- Front shell of a DIN rail relay: keeps 12 mm fingers off 600 V parts, admits wires at both ends, holds terminal screws captive.
- Millimetres from the rear rim's centre: x across, y up, z forward. Relays stand at 22.5 pitch.
- Housing: 19.8 x 85.8; ledges face rearward at z 12.3, y ±29.8 to ±33. Screw wells, 11.3 across, end at z 22, y ±23.8; 9 washers pass.
- Terminal screws: x ±5.2, y ±37.8; 7.2 heads stop at z 22.4.
- Wires lie at z 15.5: two of 3.1 beside each lower screw's 2.8 waist, thinner ones above.
- Lower terminals: 2 thick, 1.6 apart, creepage over 9. T-groove between each pair: leg 1.4, bar 10.2 x 1.8 at y ±32.1, floor z 6.1.
- Lens (0, 6): head 4.9, shank 4. Tag (0, -13.2): 10.5 x 6 x 1, legs need 7 x 3.
- 50 N downward; sink reaches 111 °C.
- 50,000 yearly.

Wire mouths, screw collars and snaps all belong in one shell, and 50,000 a year pays for an injection mould with slides. Flame-retardant PBT with 30% glass suits live parts and stays stiff beside a 111 °C sink. The side walls are 1.2 mm thick.

Four barbs catch the housing's ledges by about 0.4 mm each. A 1.5 x 5 mm slot in the front lies over each barb, so a blade in the tool can form its catching face.

The lower mouths are 9.4 mm wide. Beside the screw's waist that leaves (9.4 - 2.8) / 2 = 3.3 mm for a 3.1 mm wire. A wall behind the screws stops the wires. It ends about 1.2 mm short of the side walls, which must spring over the housing.

Collars with a 6.3 mm bore admit the driver but hold back the 7.2 mm heads.

Between the lower terminals a 0.8 mm barrier dips 5 mm below their undersides. The path beneath it is 5 + 0.8 + 5 = 10.8 mm.

The part in build123d (millimetres):

```python
"""Cover."""

from functools import cache
from math import radians, tan
from build123d import *

WIDTH, MOUNT_PITCH = 22.5, 47.6  # the standard solid state relay's two M4 fixing holes
DRAFT, WALL, CLEAR = 0.5, 1.2, 0.3
LEAN = tan(radians(DRAFT))
MOUNTS = [(0, -MOUNT_PITCH / 2), (0, MOUNT_PITCH / 2)]
COVER_H, FRONT, END_WALL, EDGE_R, NOSE_R = 89.2, 27, 1.5, 0.8, 2
STEP_Y, STEP, SAG = 29.7, 1, 1
PANEL, PANEL_DEPTH = (13.2, 35.8), 1
PANEL_Z = FRONT - PANEL_DEPTH
WELL_D, WELL_OD, WELL_JOINT = 9.4, 11.3, 22
POLE_X, POLE_Y = 5.2, 37.8
POLES = [(x, y) for y in (-POLE_Y, POLE_Y) for x in (-POLE_X, POLE_X)]  # L1, T1, A1, A2
COLLAR_D, COLLAR_BORE, COLLAR_TOP = 8, 6.3, 26.3
SLOT, SLOT_X, SLOT_Y = (1.5, 5), 9.4, 33.1
CONTROL_MOUTH = (7, 4.7, 2.1)  # width, height, radius of its two arches
LOAD_MOUTH = (9.4, 3.8, 1.7)  # an arch before each lane
MOUTH_END = COVER_H / 2 - END_WALL - 0.6
SCOOP_R, SCOOP_DEPTH, SCOOP_START = 14, 0.6, 5.3
FIN_T, FIN = 1.4, [(43.6, 8), (44.6, 8), (46, 13), (46, 17), (45.5, 21), (43.6, 21)]
NICK, NICK_DEPTH, NICKS = (0.5, 3), 0.2, [(5, 7), (-10.8, 7)]
LENS_Y = 6
LENS_D = 4.9
LENS_RING = (5.3, 1)
LENS_GRIP = 3
LENS_HOLE = 4.2
TAG, TAG_Y = (10.5, 6, 1), -13.2
PRY_W, PRY_L, PRY_DEPTH = 4.6, 4, 0.9
TAG_SOCKET = (7, 3, 5)
BARB_Y, BARB_W, BARB_X, BARB_L, BARB_PLAY = 31.8, 2, 9.35, 5, 0.2
BARRIER_T, WIRE_STOP_Y, STOP_FOOT_W = 0.8, 32.1, 9.6
TERMINAL_FACE = 15.5
LOAD_T = 2
CONTROL_T = 1.2
COLLAR_END = 22.4  # it keeps the screw captive, with the clamp 4 open
HOUSING_TOP = TERMINAL_FACE - LOAD_T
LEDGE_Z = HOUSING_TOP - WALL
BARB_Z = LEDGE_Z - BARB_PLAY
BARRIER_DIP = 5
SEATS = [(0, TERMINAL_FACE - CONTROL_T), (180, HOUSING_TOP)]  # turn about Z, and the terminals' underside at that end


def drafted_sides(width):
    """A block whose sides lean in as the cover's do."""
    with BuildPart() as part:
        with BuildSketch():
            Rectangle(width, 2 * COVER_H)
        extrude(amount=FRONT, taper=DRAFT)
    return part.part


@cache
def cover_body(wall=0, end_wall=0):
    """The cover's outside or, with walls, the room in it."""
    half, face = COVER_H / 2 - end_wall, FRONT - STEP - wall
    nose = (half - (face - SAG) * LEAN, face - SAG)
    edge_r = EDGE_R / 2 if wall else EDGE_R
    with BuildPart() as body:
        with BuildSketch(Plane.YZ) as side:
            with BuildLine():
                Polyline((0, 0), (half, 0), nose)
                TangentArc((STEP_Y, face), nose, tangent=(1, 0))
                Line((STEP_Y, face), (0, face))
                mirror(about=Plane.YZ)
            make_face()
            fillet(side.vertices().group_by(Axis.Y)[1], NOSE_R - wall)
        extrude(amount=WIDTH, both=True)
        add(drafted_sides(WIDTH - 2 * wall), mode=Mode.INTERSECT)
        flanks = body.faces().sort_by(Axis.X)
        fillet([e for e in flanks[0].edges() + flanks[-1].edges() if e.center().Z > 1], edge_r)
        # Raised middle, and the panel in it
        with BuildSketch(Plane.XZ) as middle:
            Trapezoid(WIDTH - 2 * wall, FRONT - wall, 90 - DRAFT, align=(Align.CENTER, Align.MIN))
            fillet(middle.vertices().group_by(Axis.Y)[-1], edge_r)
        extrude(amount=STEP_Y - wall, both=True)
        with BuildSketch(Plane.XY.offset(FRONT - wall)):
            Rectangle(PANEL[0] + 2 * wall, PANEL[1] + 2 * wall)
        extrude(amount=-PANEL_DEPTH, taper=25, mode=Mode.SUBTRACT)
        # Ramp for prying out the tag
        with BuildSketch(Plane.YZ), Locations((TAG_Y + TAG[1] / 2, PANEL_Z - wall)):
            Polygon((-0.3 - wall, 0), (-0.2 - wall, -PRY_DEPTH), (0, -PRY_DEPTH), (PRY_L, 0), align=None)
        extrude(amount=PRY_W / 2 + wall, both=True, mode=Mode.SUBTRACT)
    return body.part


def cover_fins():
    """Three fins at one end part the wires from each other and from the neighbours."""
    with BuildPart() as fins:
        outer = WIDTH / 2 - FIN_T
        with BuildSketch(*[Plane.YZ.offset(x) for x in (-WIDTH / 2, -FIN_T / 2, outer)]) as fin:
            Polygon(*FIN, align=None)
            fillet(fin.vertices().group_by(Axis.X)[-1], 4)
            fillet(fin.vertices().group_by(Axis.Y)[-1].sort_by(Axis.X)[-1], 0.6)
        extrude(amount=FIN_T)
        add(drafted_sides(WIDTH), mode=Mode.INTERSECT)
        flanks = [f for f in fins.faces() if abs(f.normal_at().X) > 0.9]
        fillet([e for f in flanks for e in f.edges() if e.center().Y > FIN[0][0] + 0.1 and e.center().Z > FIN[0][1] + 0.1], 0.4)
    return fins.part


def cover_openings():
    """All that is open toward the front: wells, screwdriver bores, slots over the barbs, the seats of lens and tag."""
    with BuildPart() as openings:
        with BuildSketch(Plane.XY.offset(FRONT)), Locations(*MOUNTS):
            Circle(WELL_D / 2)
        extrude(amount=WELL_JOINT - FRONT, taper=DRAFT)
        with BuildSketch(Plane.XY.offset(FRONT)), Locations(*POLES):
            Circle(COLLAR_BORE / 2)
        extrude(amount=COLLAR_END - FRONT, taper=DRAFT)
        with BuildSketch(Plane.XY.offset(FRONT)), GridLocations(2 * SLOT_X, 2 * SLOT_Y, 2, 2):
            Rectangle(*SLOT)
        extrude(amount=BARB_Z - FRONT, taper=DRAFT)
        with BuildSketch(Plane.XY.offset(PANEL_Z)), Locations((0, TAG_Y)):
            Rectangle(*TAG_SOCKET[:2])
        extrude(amount=-TAG_SOCKET[2], taper=DRAFT)
        for diameter, depth in (LENS_RING, (LENS_HOLE, LENS_GRIP)):
            with BuildSketch(Plane.XY.offset(PANEL_Z)), Locations((0, LENS_Y)):
                Circle(diameter / 2)
            extrude(amount=-depth)
    return openings.part


outside, room = cover_body(), cover_body(WALL, END_WALL)
with BuildPart() as inner:
    with BuildSketch(Plane.XY.offset(WELL_JOINT)), Locations(*MOUNTS):
        Circle(WELL_OD / 2)
    with BuildSketch(Plane.XY.offset(PANEL_Z - LENS_GRIP)), Locations((0, LENS_Y)):
        Circle(LENS_D / 2 + WALL)
    with BuildSketch(Plane.XY.offset(PANEL_Z - TAG_SOCKET[2])), Locations((0, TAG_Y)):
        Rectangle(TAG_SOCKET[0] + 2, TAG_SOCKET[1] + 2)
    with BuildSketch(Plane.XY.offset(COLLAR_END)), Locations(*POLES):
        Circle(COLLAR_D / 2)
    extrude(amount=FRONT, taper=-DRAFT)
    # A tie for the collars, the wire stop, and the barrier between the poles. The stop stands free of the side walls, which
    # spring over the housing; its foot and the barrier dip into the housing as a T, for over 9 of creepage from pole to pole
    for turn, seat in SEATS:
        end, dip = Plane.XY.rotated((0, 0, turn)), seat - BARRIER_DIP
        for z, y, size in ((COLLAR_END, POLE_Y, (WIDTH, 2.5)),
                           (TERMINAL_FACE + CLEAR, WIRE_STOP_Y, (2 * SLOT_X, WALL)),
                           (dip, WIRE_STOP_Y, (STOP_FOOT_W, WALL)),
                           (dip, COVER_H / 2, (BARRIER_T, COVER_H - 2 * WIRE_STOP_Y))):
            with BuildSketch(end.offset(z)), Locations((0, y)):
                Rectangle(*size)
            extrude(amount=FRONT, taper=-DRAFT)
    add(room, mode=Mode.INTERSECT)
with BuildPart() as cover:
    add(outside)
    with BuildSketch(Plane.XY.offset(COLLAR_TOP)), Locations(*POLES):
        Circle(COLLAR_D / 2)
    extrude(amount=-WALL, taper=-5)
    fillet(cover.edges().filter_by(GeomType.CIRCLE).filter_by_position(Axis.Z, COLLAR_TOP - 0.01, COLLAR_TOP + 0.01), 0.3)
    add(room, mode=Mode.SUBTRACT)
    add(inner.part)
    fins = cover_fins()
    for turn, (width, height, arch) in ((0, CONTROL_MOUTH), (180, LOAD_MOUTH)):
        # A scoop behind each wire mouth, the fins, and the mouths with an arch for each of two wires
        with BuildSketch(Plane.XY.rotated((0, 0, turn)).offset(SCOOP_START)):
            with Locations((0, COVER_H / 2 - SCOOP_DEPTH + SCOOP_R)), GridLocations(2 * POLE_X, 0, 2, 1):
                Circle(SCOOP_R)
        extrude(amount=TERMINAL_FACE - SCOOP_START, mode=Mode.SUBTRACT)
        add(fins, rotation=(0, 0, turn))
        with BuildSketch(Plane.XZ.rotated((0, 0, turn)).offset(-MOUTH_END)):
            with Locations((-POLE_X, TERMINAL_FACE), (POLE_X, TERMINAL_FACE)):
                Rectangle(width, height - arch, align=(Align.CENTER, Align.MIN))
                with Locations((0, height - arch)), GridLocations(width - 2 * arch, 0, 2, 1):
                    Circle(arch)
        extrude(amount=-3 * END_WALL, mode=Mode.SUBTRACT)
        # Barbs under the slots catch below the housing's deck
        with BuildSketch(*[Plane.XZ.rotated((0, 0, turn)).offset(y) for y in (-BARB_Y, BARB_Y)]):
            root = WIDTH / 2 - WALL
            Polygon((root, BARB_Z - BARB_L), (root, BARB_Z), (BARB_X, BARB_Z), (BARB_X, BARB_Z - 0.8), align=None)
        extrude(amount=BARB_W / 2, both=True)
    add(cover_openings(), mode=Mode.SUBTRACT)
    fillet(cover.edges().filter_by(GeomType.CIRCLE).group_by(Axis.Z)[-1], 0.3)
    with BuildSketch(Plane.YZ.offset(-WIDTH / 2)), Locations(*NICKS):
        Rectangle(*NICK)
    extrude(amount=NICK_DEPTH, mode=Mode.SUBTRACT)

result = cover.part
```
